- Holds the spindle unit of a balancing machine; its stiffness limits the usable speed. 60 a year.
- Datum: x, y from the spindle axis, z from the base's deck.
- Base: eight M12 at x −72, −8, 268, 332, y ±258; 10 mm dowels at x −40, y ±258. Levelling feet stand below x −90, y ±236 and x 350, y ±280.
- Two leaf springs, 220 high about z 500, clamp on faces at y ±75, x 95 to 145: four M12 each, pitch 56; 10 mm dowels: y 75, z 444, 556.
- Sensor yoke at z 613: M12 at x 120, y ±30 and x 225, y ±55; dowels between.
- Pickup bracket: M6 at x 92, y −64, −46, z 322.
- Cable saddles: eight M4, five on the slope toward +y and three on the toe's.
- Sheet cover on the back, four M4: it shuts the hollow, which is open to the floor, off from the belt.
- Clear of a disc 150 across at z 322 and a pulley 112 across below it.
- Loads: 1.4 kN circling at z 765; belt 500 N toward −x at z 291.

Stiffness decides here, not strength: the circling load pulls hardest along x, where the soles are only 340 apart. With the belt, one end's bolts take (1.4 x 765 + 0.5 x 291) / 340 = 3.6 kN, little for four M12. I use ductile iron, half as stiff again as grey iron, in a full-mould casting, which needs no permanent pattern.

The shape is a hollow pyramid, 480 wide at the foot without its soles and 220 at the top. Its corners stand over the two feet at the toe and 40 inside the two at the heel, so the load hardly bends the deck between them. A toe reaches under the spindle, and 14 mm wings run from it past both sides of the pulley to a bulkhead below the leaves.

Most walls are 7. The front wall beside the leaves is 16, and the roof is 20 only under the yoke's screws. The leaf faces stand 3 proud in recesses, with 8 of room for the cutter. A window in the back lets the sand out. One base dowel fits a hole, the other a slot, so neither jams.

The model, in build123d:

```python
"""Upright. The model's z is from the deck; the levels named _Z are from the floor, 200 lower."""

from math import cos, radians, sin
from build123d import *

X, Y, Z = Vector(1, 0, 0), Vector(0, 1, 0), Vector(0, 0, 1)
CUT = Mode.SUBTRACT
BOTH = (-1, 1)
PITCH = {3: 0.5, 4: 0.7, 5: 0.8, 6: 1, 8: 1.25, 10: 1.5, 12: 1.75, 16: 2}  # ISO 261 coarse
CLEAR = {3: 3.4, 4: 4.5, 5: 5.5, 6: 6.6, 8: 9, 10: 11, 12: 13.5}  # ISO 273 medium
POINT = 0.3  # height of a 118 degree drill point, in diameters


def grid(us, vs):
    return [(u, v) for u in us for v in vs]


BASE_Z = 50  # height of the levelling feet
BASE_H = 150
DECK_Z = BASE_Z + BASE_H
BASE_RIB = 7.5
PAD_H = 4
POCKET_Y = 295
POCKET_W = 110
LONG_RIB = POCKET_Y - POCKET_W / 2 - BASE_RIB / 2  # in line with the pockets' walls
TOP_Z = DECK_Z + 660
DIAL_Z = TOP_Z + 5
FLANGE_T = 15
HOUSING_H = 290
HOUSING_TOP = DIAL_Z - FLANGE_T - 7
HOUSING_Z = HOUSING_TOP - HOUSING_H
BEARING_T = 23
LOWER_CUP_Z = HOUSING_Z + 39
SPACER_H = 22
SPACER_Z = LOWER_CUP_Z - BEARING_T - SPACER_H
SHOULDER_Z = SPACER_Z - 20  # both pulleys and the motor's flange seat here
DISC_T = 2
DISC_Z = SHOULDER_Z - 6
SPOT_FACE = (25, 1)  # width and depth of the seats under their screws
CHEEK_Y, CHEEK_T = 75, 20  # faces that carry the leaves
LEAF_H = 220
LEAF_FREE = 70
LEAF_Z = 700
BAR_W = 50
LEAF_SPAN, LEAF_ROWS = LEAF_FREE + BAR_W, (-84, -28, 28, 84)
LEAF_DOWELS = (-56, 56)
YOKE_Z = LEAF_Z + LEAF_H / 2 + 3
YOKE_T = 25
YOKE_OUT = 150
YOKE_ROWS = (LEAF_SPAN, 225)
YOKE_SCREWS, YOKE_DOWELS = grid(YOKE_ROWS[:1], (-30, 30)) + grid(YOKE_ROWS[1:], (-55, 55)), grid(YOKE_ROWS, [0])
DOWEL_D = 10
DOWEL_EYE, DOWEL_FLOAT = DOWEL_D + 0.03, 4  # the other piece slips over a pair with a hole and a slot, which is this much longer
DOWEL_SEAT = 15
DOWEL_VENT = 6
UPRIGHT_H = YOKE_Z - DECK_Z
UPRIGHT_TOE, UPRIGHT_HEEL, UPRIGHT_SPREAD = -90, 350, 2 * LONG_RIB + BASE_RIB  # its corners stand over the feet at the toe, and 40 inside those at the heel
UPRIGHT_FACE, UPRIGHT_BACK, UPRIGHT_W = LEAF_SPAN - BAR_W / 2, 300, 220  # at its top
UPRIGHT_KNEE, UPRIGHT_WALL, UPRIGHT_FOOT, UPRIGHT_ROOF = 255, 7, 18, 20
WING_T, BREAST_T, BULKHEAD_T, ROOF_T, ROOF_RIB = 14, 16, 10, 10, 26  # the roof has its full thickness under the yoke's screws only
HAUNCH_H, HAUNCH_W = 90, 25  # they lead the cheeks into the front wall
UPRIGHT_SOLE, UPRIGHT_BOLT_Y, SOLE_L, SOLE_PITCH = (226, 276), 258, 100, 64
SOLE_XS = (UPRIGHT_TOE + SOLE_L / 2, UPRIGHT_HEEL - SOLE_L / 2)
UPRIGHT_SCREWS = grid([x + s * SOLE_PITCH / 2 for x in SOLE_XS for s in BOTH], (-UPRIGHT_BOLT_Y, UPRIGHT_BOLT_Y))
UPRIGHT_DOWELS = grid(SOLE_XS[:1], (-UPRIGHT_BOLT_Y, UPRIGHT_BOLT_Y))
CHEEK_RISE, CHEEK_ROOM = 3, 8  # the cheeks stand in recesses, with room for the cutter
RECESS_SILL, BULKHEAD_HOLE = LEAF_Z - DECK_Z - LEAF_H / 2 - CHEEK_ROOM, 50
CALF = Plane((UPRIGHT_HEEL, 0, 0), x_dir=Y, z_dir=(UPRIGHT_H, 0, UPRIGHT_HEEL - UPRIGHT_BACK))  # the upright's back, from its lower edge
CORE_WINDOW = [(150, 40), (70, 330)]
CORE_WINDOW_R = 30
CORE_SCREWS = [(s * u, v) for u, v in ((120, 30), (50, 340)) for s in BOTH]
PICKUP_Z = DISC_Z + DISC_T / 2
BRACKET_H = 30
BRACKET_SCREWS = (-64, -46)
BRACKET_TAP = 12
BRACKET_X = UPRIGHT_FACE - CHEEK_RISE
SADDLE_SCREW = 11.5
FLANK = Plane((0, UPRIGHT_SPREAD / 2, 0), x_dir=-X, z_dir=(0, UPRIGHT_H, (UPRIGHT_SPREAD - UPRIGHT_W) / 2))  # the upright's rear slope, from its lower edge
INSTEP = Plane((UPRIGHT_TOE, 0, 0), x_dir=-Y, z_dir=(-UPRIGHT_KNEE, 0, UPRIGHT_FACE - UPRIGHT_TOE))  # and that of its toe
SLOPES = {"flank": (FLANK, [(-180, 565, -90), (-180, 420, -90), (-165, 280, -75), (-100, 160, -45), (15, 72, -30)]),
          "instep": (INSTEP, [(70, 235, -110), (-10, 135, -145), (-115, 75, -145)])}
SADDLES = {
    "prong": ("Sensor yoke-1", (6, 8 - YOKE_OUT, YOKE_T), Z, X),
    "yoke 1": ("Sensor yoke-1", (105, -105, YOKE_T), Z, X.rotate(Axis.Z, 40)),
    **{f"yoke {n}": ("Sensor yoke-1", (176, y, YOKE_T), Z, Y) for n, y in enumerate((-15, 65), 2)},
    **{f"{name} {n}": ("Upright-1", slope.from_local_coords((u, v, 0)), slope.z_dir, slope.x_dir * cos(radians(a)) + slope.y_dir * sin(radians(a)))
       for name, (slope, places) in SLOPES.items() for n, (u, v, a) in enumerate(places, 1)},
    **{f"deck {n}": ("Base-1", (x, 265, BASE_H - PAD_H), Z, -X) for n, x in enumerate((-130, -250, -360), 1)},
    **{name: ("Base-1", (x, y, BASE_H - PAD_H), Z, Y.rotate(Axis.Z, 40)) for name, x, y in (("deck 4", -478, 302), ("toe", -135, 195))},
}


def front(y=0):
    """Sketch plane for (x, z); it faces -y."""
    return Plane.XZ.offset(-y)


def side(x=0):
    """Sketch plane for (y, z); it faces +x."""
    return Plane.YZ.offset(x)


def lift(points, z, at=(0, 0)):
    return [(x + at[0], y + at[1], z) for x, y in points]


def facing(points, way):
    """A place at each point, with its z along way."""
    return [Plane(p, z_dir=way).location for p in points]


def span(u0, u1, v0, v1, radius=0, mode=Mode.ADD):
    """A rectangle by its edges."""
    with Locations(((u0 + u1) / 2, (v0 + v1) / 2)):
        if radius:
            RectangleRounded(abs(u1 - u0), abs(v1 - v0), radius, mode=mode)
        else:
            Rectangle(abs(u1 - u0), abs(v1 - v0), mode=mode)


def symmetric(half):
    """An outline from its right half."""
    return [*half, *[(-u, v) for u, v in reversed(half)]]


def block(x0, x1, y0, y1, z0, z1, mode=Mode.ADD):
    with Locations(((x0 + x1) / 2, (y0 + y1) / 2, (z0 + z1) / 2)):
        Box(abs(x1 - x0), abs(y1 - y0), abs(z1 - z0), mode=mode)


def boss(points, way, d, length, mode=Mode.ADD):
    with Locations(*facing(points, way)):
        Cylinder(d / 2, length, align=(Align.CENTER, Align.CENTER, Align.MIN), mode=mode)


def drill(points, way, d, depth):
    boss(points, way, d, depth, CUT)


def turned(profile, mode=Mode.ADD):
    """Revolves an outline of (radius, z) about z."""
    with BuildSketch(Plane.XZ) as section:
        Polygon(*profile, align=None)
    return revolve(section.sketch, Axis.Z, mode=mode)


def tap(points, way, d, depth, pitch=None):
    """Blind tapped holes; the core drill goes three pitches further."""
    pitch = pitch or PITCH[d]
    core, end = (d - pitch) / 2, depth + 3 * pitch
    hole = turned([(0, 0), (d / 2, 0), (d / 2, depth), (core, depth), (core, end), (0, end + 2 * POINT * core)], Mode.PRIVATE)
    with Locations(*facing(points, way)):
        add(hole, mode=CUT)


def blind(points, way, d, depth):
    """Holes that end in the drill's cone."""
    hole = turned([(0, 0), (d / 2, 0), (d / 2, depth), (0, depth + POINT * d)], Mode.PRIVATE)
    with Locations(*facing(points, way)):
        add(hole, mode=CUT)


def dowel_eyes(first, second, mode=CUT):
    """In a sketch: a hole for one dowel, and for the other a slot in line with the two."""
    with Locations(first):
        Circle(DOWEL_EYE / 2, mode=mode)
    with Locations(second):
        SlotCenterToCenter(DOWEL_FLOAT, DOWEL_EYE, X.get_angle(Vector(second) - first), mode=mode)


def dowel_seats(points, way, thickness):
    """Reamed holes that end in the drill's cone, with a vent through the rest."""
    r, vent = DOWEL_D / 2, DOWEL_VENT / 2
    hole = turned([(0, 0), (r, 0), (r, DOWEL_SEAT), (vent, DOWEL_SEAT + 2 * POINT * (r - vent)), (vent, thickness), (0, thickness)], Mode.PRIVATE)
    with Locations(*facing(points, way)):
        add(hole, mode=CUT)


def leaf_dowel_seats(x, level):
    """Reamed seats in a rear cheek; their pilot holes go deeper and take the air."""
    points = [(x, CHEEK_Y, level + z) for z in LEAF_DOWELS]
    blind(points, -Y, DOWEL_VENT, CHEEK_T)
    drill(points, -Y, DOWEL_D, DOWEL_SEAT)


def inside(line, t):
    """The line that runs t to the left of another."""
    points = [Vector(p) for p in line]
    normals = [Z.cross(b - a).normalized() for a, b in zip(points, points[1:])]
    return [p + (m + n) * (t / (1 + m.dot(n))) for p, m, n in zip(points, [normals[0], *normals], [*normals, normals[-1]])]


def saddle_holes(host, depth):
    """The M4 holes for the saddles on a piece: points, way, size, depth."""
    return [([Vector(at) + SADDLE_SCREW * along], -out, 4, depth) for name, at, out, along in SADDLES.values() if name == host]


def upright_form(inset, radius):
    """A pyramid with a toe under the spindle and a recess for each leaf, this far inside the upright's skin."""
    along = [(UPRIGHT_HEEL, 0), (UPRIGHT_BACK, UPRIGHT_H), (UPRIGHT_FACE, UPRIGHT_H), (UPRIGHT_FACE, UPRIGHT_KNEE), (UPRIGHT_TOE, 0)]
    across = symmetric([(UPRIGHT_SPREAD / 2, 0), (UPRIGHT_W / 2, UPRIGHT_H)])
    with BuildPart() as form:
        with BuildSketch(front()) as profile:
            Polygon(*inside(along, inset), align=None)
            fillet(profile.vertices().sort_by_distance((UPRIGHT_FACE, UPRIGHT_KNEE, 0))[0], 60 + inset)
        extrude(amount=UPRIGHT_SPREAD, both=True)
        with BuildSketch(side()):
            Polygon(*inside(across, inset), align=None)
        extrude(amount=2 * UPRIGHT_HEEL, both=True, mode=Mode.INTERSECT)
        fillet([e for e in form.edges() if e.bounding_box().size.Z > UPRIGHT_WALL], radius)
        for s in BOTH:
            with BuildPart(mode=CUT) as recess:
                with BuildSketch(front(s * (CHEEK_Y - CHEEK_RISE - inset))):
                    span(0, UPRIGHT_FACE + BAR_W + CHEEK_ROOM + inset, RECESS_SILL - inset, 2 * UPRIGHT_H, 12 + inset)
                extrude(amount=-s * UPRIGHT_W)
                fillet(recess.faces().sort_by(Axis((0, 0, 0), s * Y))[0].edges(), CHEEK_RISE + inset)
    return form.part


def upright_hollow():
    """The room in the upright, less its roof, its bulkhead and what stiffens the cheeks."""
    wide, far, wall = UPRIGHT_SPREAD / 2, UPRIGHT_HEEL, UPRIGHT_FACE + UPRIGHT_WALL
    root, recess, under = RECESS_SILL - HAUNCH_H, wall + BAR_W + CHEEK_ROOM, RECESS_SILL - BULKHEAD_T
    with BuildPart() as hollow:
        add(upright_form(UPRIGHT_WALL, 4))
        with BuildSketch(front()):
            span(0, far, UPRIGHT_H - ROOF_T, UPRIGHT_H)
            for x in YOKE_ROWS:
                span(0 if x == LEAF_SPAN else x - ROOF_RIB / 2, x + ROOF_RIB / 2, UPRIGHT_H - UPRIGHT_ROOF, UPRIGHT_H)
            span(0, far, under, RECESS_SILL)
            Polygon((0, root - 10), (wall, root - 10), (UPRIGHT_FACE + BREAST_T, root + 20), (UPRIGHT_FACE + BREAST_T, UPRIGHT_H), (0, UPRIGHT_H), align=None)
        extrude(amount=wide, both=True, mode=CUT)
        for s in BOTH:
            with BuildSketch(front(s * (CHEEK_Y - CHEEK_T))):
                Polygon((wall, root), (recess, under - BULKHEAD_T), (recess, RECESS_SILL + CHEEK_ROOM), (wall, RECESS_SILL + CHEEK_ROOM), align=None)
            extrude(amount=-s * HAUNCH_W, mode=CUT)
        boss([((UPRIGHT_FACE + UPRIGHT_BACK) / 2, 0, under)], Z, BULKHEAD_HOLE, BULKHEAD_T)
    return hollow.part


def core_holes():
    """The M4 holes for the upright's cover: points, way, size, depth."""
    return [CALF.from_local_coords(p) for p in lift(CORE_SCREWS, 0)], -CALF.z_dir, 4, UPRIGHT_WALL


leaf, pickup, foot, top = LEAF_Z - DECK_Z, PICKUP_Z - DECK_Z, UPRIGHT_SPREAD / 2, UPRIGHT_W / 2
with BuildPart() as upright:
    add(upright_form(0, 10))
    with BuildPart():  # wings on both sides of the pulley prop the bulkhead straight from the toe
        with BuildSketch(side()):
            Polygon((foot - WING_T, 0), (foot, 0), (top, UPRIGHT_H), (top - WING_T, UPRIGHT_H), align=None)
            mirror(about=Plane.YZ)
        extrude(amount=UPRIGHT_HEEL, both=True)
        with BuildSketch(front()):
            Polygon((UPRIGHT_TOE, 0), (UPRIGHT_FACE + WING_T, 0), (UPRIGHT_FACE + WING_T, RECESS_SILL), (UPRIGHT_FACE - WING_T, RECESS_SILL), (UPRIGHT_TOE, UPRIGHT_FOOT), align=None)
        extrude(amount=foot, both=True, mode=Mode.INTERSECT)
    with BuildSketch():  # soles
        for x, s in grid(SOLE_XS, BOTH):
            span(x - SOLE_L / 2, x + SOLE_L / 2, s * UPRIGHT_SOLE[0], s * UPRIGHT_SOLE[1], 6)
    extrude(amount=UPRIGHT_FOOT)
    add(upright_hollow(), mode=CUT)
    with BuildSketch(CALF) as window:  # the sand leaves here
        Polygon(*symmetric(CORE_WINDOW), align=None)
        fillet(window.vertices(), CORE_WINDOW_R)
    extrude(amount=2 * UPRIGHT_WALL, both=True, mode=CUT)
    for s in BOTH:  # cheeks for the leaves
        block(UPRIGHT_FACE, UPRIGHT_FACE + BAR_W, s * (CHEEK_Y - CHEEK_T), s * CHEEK_Y, leaf - LEAF_H / 2, UPRIGHT_H)
        drill([(LEAF_SPAN, s * CHEEK_Y, leaf + z) for z in LEAF_ROWS], -s * Y, 12, CHEEK_T)
    leaf_dowel_seats(LEAF_SPAN, leaf)
    with BuildSketch(side(BRACKET_X)):  # pad for the pickup bracket
        span(BRACKET_SCREWS[0] - 10, BRACKET_SCREWS[1] + 14, pickup - BRACKET_H / 2, pickup + BRACKET_H / 2, 4)
    extrude(amount=CHEEK_RISE)
    tap([(BRACKET_X, y, pickup) for y in BRACKET_SCREWS], X, 6, BRACKET_TAP)
    drill(lift(YOKE_SCREWS, UPRIGHT_H), -Z, 12, UPRIGHT_ROOF)
    dowel_seats(lift(YOKE_DOWELS, UPRIGHT_H), -Z, UPRIGHT_ROOF)
    drill(lift(UPRIGHT_SCREWS, 0), Z, CLEAR[12], UPRIGHT_FOOT)
    drill(lift(UPRIGHT_SCREWS, UPRIGHT_FOOT), -Z, *SPOT_FACE)
    with BuildSketch():
        dowel_eyes(*UPRIGHT_DOWELS, Mode.ADD)
    extrude(amount=UPRIGHT_FOOT, mode=CUT)
    for hole in (core_holes(), *saddle_holes("Upright-1", UPRIGHT_WALL)):
        drill(*hole)

result = upright.part
```
